A robot's cable conduit rolls round a ring-shaped channel in its cast base, and its lower run needs a slick floor to slide on. Taking the drum's axis as datum, a plastic tube of 250 mm outside diameter stands on the floor as the inner wall; the outer wall has a radius of 168 mm and meets the floor in a 3 mm fillet, and a 10 mm drain hole lies 140 mm behind the axis. Expect light rubbing, dust and an occasional drip that must get away; the yearly need is 400.

A flat ring of 1 mm PET gives the conduit a smooth floor and takes little of the channel's height. Laser cutting makes it straight from sheet, with no tool to pay for.

The outer radius is 165 mm, which ends the ring where the fillet begins. Any wider and its edge would ride up the curve and stand off the floor. The inner radius is 125.5 mm, half a millimetre off the tube, so the ring can be laid first and the tube set down inside it.

Over the drain I cut a 12 mm hole. That leaves 1 mm all round the 10 mm one, so a small error in bonding doesn't cover the way out. There are no other holes, because adhesive holds the ring and a screw head would stand in the conduit's path.

CAD program (FreeCAD, mm):

```python
"""Floor liner."""

import FreeCAD as App
import Part
from FreeCAD import Vector

DRUM_BORE_R = 168
GUIDE_D = 250
LINER_T = 1
DRAIN_R, DRAIN_D, FLOOR_BLEND = 140, 10, 3

disc = Part.makeCylinder(DRUM_BORE_R - FLOOR_BLEND, LINER_T)
guide_hole = Part.makeCylinder(GUIDE_D / 2 + 0.5, LINER_T)
drain_hole = Part.makeCylinder(DRAIN_D / 2 + 1, LINER_T, Vector(-DRAIN_R, 0, 0))
liner = disc.cut(guide_hole).cut(drain_hole)

result = liner
Part.show(result)
```
